Design the driven pulley for the ball screw of a battery-powered ankle. A round-tooth belt of 2 mm pitch, 6 mm wide, must turn the screw at 16/50 of the motor's speed from a 16-tooth pulley.

Distances run backward from the rear face of the bearing on the screw's end. The belt lies from 2.5 to 8.5 mm. The shaft is 3.97 mm across and ends at 11.2 mm, with a flat 1.8 mm from its axis over the last 2.8 mm. A guard begins at 10.3 mm and has a 9.5 mm hole round the shaft. The pulley also keeps the bearing's inner ring, 5 × 7.6 mm, in place without touching its seal. The pocket round the belt has a radius of 17.5 mm. Peak torque is 0.6 N m, reversing at every step, and top speed 6,700 rpm. The yearly need is 50.

Fifty teeth give a pitch diameter of 31.8 mm. The pulley reverses at each step, so low inertia counts: it is of 7075, with a recess 3.4 mm deep and six spokes 2.5 mm wide in a 3 mm web. It is turned, and its 1.4 mm round grooves are drilled in an oversize rim before that is brought to size. About 1.5 mm of rim remains under each groove.

The rim is 6.4 mm wide for the 6 mm belt and has no flanges, so the belt slides on from behind. A 7.2 mm nose reaches forward to the bearing and touches only its inner ring.

The 4 mm bore leaves 0.03 mm for retaining compound. At 0.6 N m the bond sees 300 N on about 130 mm², flat and lead-in left out, or 2.3 MPa. An M2 set screw on the shaft's flat backs it up. It sits in a hub, 8 mm across, that projects 2.8 mm behind the rim, where a key can reach it.

CAD program (CadQuery, mm):

```python
"""Screw pulley. x runs forward, toward bearing and toes, from the rim's rear face, which lies 8.7 mm behind the bearing's rear face.
POCKET_FLOOR (that bearing face) and PULLEY_X (the rim's rear face) are places along the whole ankle."""

import math
import cadquery as cq

LEAD_IN = 0.3
POCKET_FLOOR = -29
BELT_PITCH = 2
BELT_LAND = 0.254
LARGE_TEETH = 50
GROOVE_D = 1.4
GROOVE_SUNK = 0.1
PULLEY_X, PULLEY_W = -37.7, 6.4
LARGE_HUB_D, LARGE_HUB_OUT, LARGE_NOSE_D, RIM_IN_R, WEB_X, SPOKES, SPOKE_W, WINDOW_R = 8, 2.8, 7.2, 13.4, 3.4, 6, 2.5, 1.1
SCREW_END_D = 4
HUB_SCREW = (2, 2)
HUB_SCREW_X = -1.1


def across(x):
    """The plane (y, z) at x, facing the toes."""
    return cq.Workplane("YZ", origin=(x, 0, 0))


def pitch_radius(teeth):
    return teeth * BELT_PITCH / math.tau


def groove_places(teeth):
    """Centres (y, z) of a pulley's round grooves: one on top of the small pulley, a land at the bottom of the large one."""
    radius, first = pitch_radius(teeth) - BELT_LAND - GROOVE_SUNK, 0.5 if teeth == LARGE_TEETH else 0
    return [(radius * math.sin(math.tau * (k + first) / teeth), radius * math.cos(math.tau * (k + first) / teeth)) for k in range(teeth)]


def toothed_rim(teeth):
    return (
        across(0)
        .circle(pitch_radius(teeth) - BELT_LAND)
        .extrude(PULLEY_W)
        .pushPoints(groove_places(teeth))
        .circle(GROOVE_D / 2)
        .cutBlind(PULLEY_W)
    )


def spoke_window():
    """The window between two spokes, about the y axis."""
    half = math.pi / SPOKES
    apex = SPOKE_W / 2 / math.sin(half)
    radius = RIM_IN_R - 0.2
    corner = half - math.asin(SPOKE_W / 2 / radius)
    y, z = radius * math.cos(corner), radius * math.sin(corner)
    return (
        across(WEB_X)
        .moveTo(apex, 0)
        .lineTo(y, -z)
        .threePointArc((radius, 0), (y, z))
        .close()
        .extrude(PULLEY_W - WEB_X)
        .edges("|X").edges(">Y").fillet(WINDOW_R)
        .edges("|X").edges("<Y").fillet(LARGE_HUB_D / 2 + 0.4 - apex)
    )


window = spoke_window()
nose = POCKET_FLOOR - PULLEY_X  # the hub's nose holds the floating bearing's inner ring

pulley = (
    toothed_rim(LARGE_TEETH)
    .cut(across(0).circle(RIM_IN_R).extrude(WEB_X))
    .union(across(-LARGE_HUB_OUT).circle(LARGE_HUB_D / 2).extrude(LARGE_HUB_OUT + WEB_X))
    .union(across(PULLEY_W).circle(LARGE_NOSE_D / 2).extrude(nose - PULLEY_W))
)
for k in range(SPOKES):
    pulley = pulley.cut(window.rotate((0, 0, 0), (1, 0, 0), k * 360 / SPOKES))

pulley = (
    pulley
    .cut(across(-LARGE_HUB_OUT).circle(SCREW_END_D / 2).extrude(nose + LARGE_HUB_OUT))
    .faces(">X").edges(cq.selectors.RadiusNthSelector(0)).chamfer(LEAD_IN)
    .cut(cq.Workplane("XY", origin=(HUB_SCREW_X, 0, 0)).circle(HUB_SCREW[0] / 2).extrude(-LARGE_HUB_D))
)

result = pulley
```
